- Dark window in a robot's helmet. A depth camera looks out through it with infrared light, and should not be seen.
- Datum: the helmet's centre; y ahead, z up.
- It sits behind the helmet's skin. At angle a from straight ahead, the skin's inner face is y = 81 cos a. Its section there is a superellipse 172 sin a wide and 162 sin a high, exponent 2.1 above and 2.9 below.
- The window, seen from the front, has corners (x, z, radius): (0, 44, 110), (±70, 14, 8), (±67, -52, 42), (0, -79, 70).
- Screw bosses, 11 mm across, stand at x ±36, z 40.
- The camera's front corners are at x ±45, y 65. Its hood, x ±43.5 and z ±12.5, reaches forward to 2.6 mm behind the skin's inner face.
- The neck passes through a slot in the skin, 40 mm wide, whose front edge lies 23° ahead of straight down. At full tilt the neck comes to 14° ahead.
- Light knocks only; 100 a year.

The camera needs an even wall without ripples, on a surface curved both ways. I form it from smoked polycarbonate sheet that passes infrared, over a polished tool, and rout the edge. That tool is cheap enough for 100 a year, and the sheet brings its optical quality along.

The outside follows the helmet's inner face with 0.1 mm left for glue. The wall is 2 mm, formed from 3 mm sheet. That leaves about 1.4 mm at the camera's corners, but only 0.5 mm in front of its hood, so a wall of 2.5 mm would already touch.

Seen from the front, the rim overlaps the window by about 4.6 mm at the top and 2.4 mm at the chin, which is the bonding land. In the middle of the chin the neck's slot leaves only about 1.1 mm of it, or 2.7 mm measured along the skin. There the rim's edge stands free in the slot, about 2 mm from the neck at full tilt. At the top the edge passes just over 1 mm below the two bosses, so it needs no notches.

The model, in build123d:

```python
"""Visor. The origin is the helmet's centre, but ahead is -y here."""

import math
from functools import cache
from build123d import *

SIDES = (1, -1)
BOND = 0.1  # glue line


def outline(corners):
    """A sketch through (x, y) or (x, y, fillet radius) corners."""
    area = sum(a[0] * b[1] - a[1] * b[0] for a, b in zip(corners, [*corners[1:], corners[0]]))
    with BuildSketch(mode=Mode.PRIVATE) as sketch:
        Polygon(*[c[:2] for c in corners][:: 1 if area > 0 else -1], align=None)
        for x, y, radius in (c for c in corners if len(c) > 2):
            fillet(sketch.vertices().sort_by_distance((x, y, 0))[0], radius)
    return sketch.sketch


def both_sides(corners):
    """The corners of a right half, followed by those of the left half."""
    return [*corners, *((-c[0], *c[1:]) for c in corners[::-1] if c[0])]


def pad(sketch, z0, z1, plane=Plane.XY, mode=Mode.ADD):
    """Extrudes a sketch between two heights above a plane."""
    extrude(plane.offset(z0) * sketch, z1 - z0, dir=plane.z_dir, mode=mode)


def discs(d, centres):
    with BuildSketch(mode=Mode.PRIVATE) as sketch:
        with Locations(*centres):
            Circle(d / 2)
    return sketch.sketch


def oval(turn, fullness):
    """A point of the unit superellipse: fullness 2 is a circle, 4 nearly square."""
    c, s = math.cos(turn), math.sin(turn)
    reach = (abs(c) ** fullness + abs(s) ** fullness) ** (-1 / fullness)
    return c * reach, s * reach


def steps(a, b, count):
    return [a + (b - a) * k / count for k in range(count + 1)]


HELMET_HALF, HELMET_R, HELMET_WALL, HELMET_FULLNESS = 89, 84, 3, (2.9, 2.1)  # fullness below and above
VISOR_RIM = both_sides([(0, 49, 110), (73, 17, 9), (69.5, -54, 43), (0, -81, 70)])
HELMET_BOSSES = [(side * 36, 40) for side in SIDES]
VISOR_WALL, VISOR_EDGE = 2, 14  # formed from 3 mm optical sheet with a neutral smoke tint


@cache
def helmet_body(wall=0.0):
    sections = []
    for slant in steps(0.06, math.pi - 0.06, 16):
        spots = [oval(turn, HELMET_FULLNESS[math.sin(turn) > 0]) for turn in steps(0.3, 0.3 + 2 * math.pi, 24)[:-1]]
        half, radius = (HELMET_HALF - wall) * math.sin(slant), HELMET_R - wall
        points = [Vector(half * x, -radius * math.cos(slant), radius * math.sin(slant) * z) for x, z in spots]
        sections.append(Wire([Edge.make_spline(points, periodic=True, parameters=list(range(25)))]))
    return Solid.make_loft(sections)


def visor_outline():
    return outline(VISOR_RIM) - discs(13, HELMET_BOSSES)


with BuildPart() as visor:
    add(helmet_body(HELMET_WALL + BOND))
    pad(visor_outline(), VISOR_EDGE, HELMET_R, Plane.XZ, Mode.INTERSECT)
    add(helmet_body(HELMET_WALL + BOND + VISOR_WALL), mode=Mode.SUBTRACT)

result = visor.part
```
